Needed: the upper deck of a camera quadcopter, 2,000 a year. It closes the body and carries the battery. Positions are from the middle of the craft, x sideways, y aft.

- Rests on eight M3 standoffs at (±12.3, ±72.5) and (±14.7, ±27.5).
- Battery and action camera press on it with up to 33 N, mostly between the four middle standoffs.
- The battery lies on a pad from y = -19 aft. No screw head may stand proud from there to the tail.
- A 20 mm strap goes round the plate, centred at y = -1, and mustn't creep along it.
- Two upright camera plates enter it from below with square-cornered tabs, 2 x 4.4 mm, at (±10.5, -65.5) and (±10.5, -36.5).
- It carries no rotor thrust, so low mass comes before strength.

With only 33 N to bear, weight picks the material. Phenolic laminate is half as dense as aluminium, and it mills cleanly from sheet without a tool of its own.

Taken as one force midway between standoffs 55 mm apart, the load bends the plate by 33 × 55 / 4 = 454 N mm. A section 33 mm wide and 2 mm thick has a modulus of 22 mm³, so the stress is 21 MPa. The laminate bears several times that.

That 33 mm is a waist between shoulders 36.8 mm wide, which keep the strap in place. The four rear holes are countersunk to 5.6 mm so their screws lie flush; the front four stay plain.

The tab slots have 0.1 mm of play. A round cutter can't leave square corners, so each slot has 0.8 mm radius reliefs there. Windows in nose and tail take out weight.

The part in FreeCAD (millimetres):

```python
"""Top plate."""

import math
import FreeCAD as App
import Part
from FreeCAD import Vector

M3_CLEAR = 3.2
SUNK_HEAD = 5.6
TOP_T = 2
CHEEK_T = 2
END_POST_X, END_POST_Y = 12.3, 72.5
MID_POST_X, MID_POST_Y = 14.7, 27.5
EAR = 3.7  # plate left round a standoff's screw
WINDOW_R = 1.3
CAMERA_W = 19
CHEEK_X = (CAMERA_W + CHEEK_T) / 2
TAB_L, TAB_PLAY, TAB_RELIEF = 4.4, 0.1, 0.8
TOP_TABS = (-65.5, -36.5)


def corners(x, y):
    return [(x, y), (-x, y), (-x, -y), (x, -y)]


def pair(x, y):
    return [(x, y), (-x, y)]


def both_sides(half):
    """A whole outline from its corners on the +x side."""
    return [*half, *((-x, y, r) for x, y, r in reversed(half) if x)]


def joined(bends):
    """A face bounded by arcs (start, middle, end) and the lines between them."""
    edges = []
    for (start, middle, end), after in zip(bends, bends[1:] + bends[:1]):
        edges.append(Part.Arc(start, middle, end).toShape())
        if (after[0] - end).Length > 1e-6:
            edges.append(Part.LineSegment(end, after[0]).toShape())
    return Part.Face(Part.Wire(edges))


def rounded(points):
    """A face through corners (x, y, radius)."""
    spots, bends = [Vector(x, y, 0) for x, y, _ in points], []
    for k, (at, (_, _, r)) in enumerate(zip(spots, points)):
        back = (spots[k - 1] - at).normalize()
        on = (spots[(k + 1) % len(spots)] - at).normalize()
        half = back.getAngle(on) / 2
        bends.append((at + back * (r / math.tan(half)),
                      at + (back + on).normalize() * (r / math.sin(half) - r),
                      at + on * (r / math.tan(half))))
    return joined(bends)


def window(points, r=WINDOW_R):
    return rounded([(x, y, r) for x, y in points])


def hexagon(x, y, wide, long, side):
    return window([(x, y - long / 2), (x + wide / 2, y - side / 2), (x + wide / 2, y + side / 2), (x, y + long / 2), (x - wide / 2, y + side / 2), (x - wide / 2, y - side / 2)])


def tab_slots(places):
    w, h, r = (CHEEK_T + TAB_PLAY) / 2, (TAB_L + TAB_PLAY) / 2, TAB_RELIEF
    # room for the tab's square corners
    bends = [
        [(w, -h), (w + r, r - h), (w, 2 * r - h)],
        [(w, h - 2 * r), (w + r, h - r), (w, h)],
        [(-w, h), (-w - r, h - r), (-w, h - 2 * r)],
        [(-w, 2 * r - h), (-w - r, r - h), (-w, -h)],
    ]
    return [joined([[Vector(x + dx, y + dy, 0) for dx, dy in bend] for bend in bends])
            for place in places for x, y in pair(CHEEK_X, place)]


MID_POSTS = corners(MID_POST_X, MID_POST_Y)
NOSE_POSTS, TAIL_POSTS = pair(END_POST_X, -END_POST_Y), pair(END_POST_X, END_POST_Y)
SUNK_SCREWS = [(x, y) for x, y in MID_POSTS + TAIL_POSTS if y > 0]  # flush, under the battery
END_X = END_POST_X + EAR
END_Y = END_POST_Y + EAR
MID_X = MID_POST_X + EAR
TAIL_WINDOWS = [[(0, 59.5), (5.4, 65.5), (-5.4, 65.5)], *([(x * side, y) for x, y in ((3.8, 45.5), (9.4, 43.5), (9.4, 53), (3.8, 55.5))] for side in (1, -1))]  # in top plate and pad

outline = rounded(both_sides([
    (4.2, -62, 3), (8.2, -68.6, 4), (END_POST_X - EAR + 0.2, -END_Y, 3.2), (END_X, -END_Y, 3.4), (END_X, -69.5, 6), (14.7, -63, 20),
    (14.7, -42, 20), (MID_X, -29, 12), (MID_X, -17, 4), (16.5, -13, 4), (16.5, 12, 4), (MID_X, 16, 4), (MID_X, 30, 12),  # the waist locates the strap
    (15.4, 46, 30), (END_X, END_Y, 3.4)]))

openings = [window([(2.4, -38), (5.8, -33), (5.8, -26), (2.8, -21.5), (-2.8, -21.5), (-5.8, -26), (-5.8, -33), (-2.4, -38)])]
for points in TAIL_WINDOWS:
    openings.append(window(points))
for side in (1, -1):
    openings.append(hexagon(6.7 * side, -49, 6, 10, 5))
openings += tab_slots(TOP_TABS)

plate = outline.extrude(Vector(0, 0, TOP_T))
plate = plate.cut([face.extrude(Vector(0, 0, TOP_T)) for face in openings])
plate = plate.cut([Part.makeCylinder(M3_CLEAR / 2, TOP_T + 2, Vector(x, y, -1))
                   for x, y in NOSE_POSTS + MID_POSTS + TAIL_POSTS])

# 90 degree countersinks, as deep to the tip as the head's radius
plate = plate.cut([Part.makeCone(0, SUNK_HEAD / 2, SUNK_HEAD / 2, Vector(x, y, TOP_T - SUNK_HEAD / 2))
                   for x, y in SUNK_SCREWS])

result = plate
Part.show(result)
```
